At each end of a robot's forearm, a carbon tube of 16 mm outside diameter and 1 mm wall is clamped under a folded bracket. We need the fixed upper half of that clamp.

Datum: the tube's axis.
- The bracket's roof lies 10 mm above it. The roof is 1.9 mm thick, with 3.2 mm holes 11.5 mm either side for M3 × 6 screws.
- The bracket's walls are 32 mm apart inside, with 1.9 mm bend radii in the corners.
- The loose lower half is drawn up by two M3 screws on the same centres. They reach 4.8 mm into your part.

Each clamp screw is tightened to 500 N. The worst clamp sees 1.6 N m of bending from the load at the hand, and the tube must not rock. Two per arm makes 2,000 a year.

Rocking decides the length along the tube. Two screws give 1,000 N. Over a length of 9.53 mm, the edge of the seat starts to unload at 1,000 × 9.53 / 6 = 1,590 N mm, about the 1.6 N m asked. The tube would tip in its seat only at three times that, 1,000 × 9.53 / 2 = 4,770 N mm. I therefore use the full thickness of 9.53 mm 6061 plate. The profile is laser-cut and the seat milled to size.

The block is 30 mm wide, 1 mm clear of each wall, with 1.5 mm corners that stay out of the bends. It ends 0.2 mm above the tube's axis, so the two halves close on the tube and not on each other.

One M3 thread runs right through on each side and serves both screws. The roof screw enters 4.1 mm and the clamp screw 4.8 mm, and 0.9 mm remains between their ends. About 2 mm of metal is left between thread and tube.

The part in FreeCAD (millimetres):

```python
"""Clamp saddle. The tube's axis lies on z, and +y points up to the roof."""

import FreeCAD as App
import Part
from FreeCAD import Vector

TUBE_D = 16
CLAMP_W = 30
CLAMP_H = 10
CLAMP_GAP = 0.4
CLAMP_SCREW = 11.5
CLAMP_T = 9.53


def clamp_holes(y):
    return [(-CLAMP_SCREW, y), (CLAMP_SCREW, y)]


height = CLAMP_H
hole = 3

p = Part.makeBox(CLAMP_W, height - CLAMP_GAP / 2, CLAMP_T, Vector(-CLAMP_W / 2, CLAMP_GAP / 2, 0))
corners = [
    e for e in p.Edges
    if abs(e.CenterOfMass.y - height) < 1e-6 and abs(e.CenterOfMass.z - CLAMP_T / 2) < 1e-6
]
p = p.makeFillet(1.5, corners)
p = p.cut(Part.makeCylinder(TUBE_D / 2, CLAMP_T))
for x, z in clamp_holes(CLAMP_T / 2):
    p = p.cut(Part.makeCylinder(hole / 2, height, Vector(x, 0, z), Vector(0, 1, 0)))

result = p
Part.show(result)
```
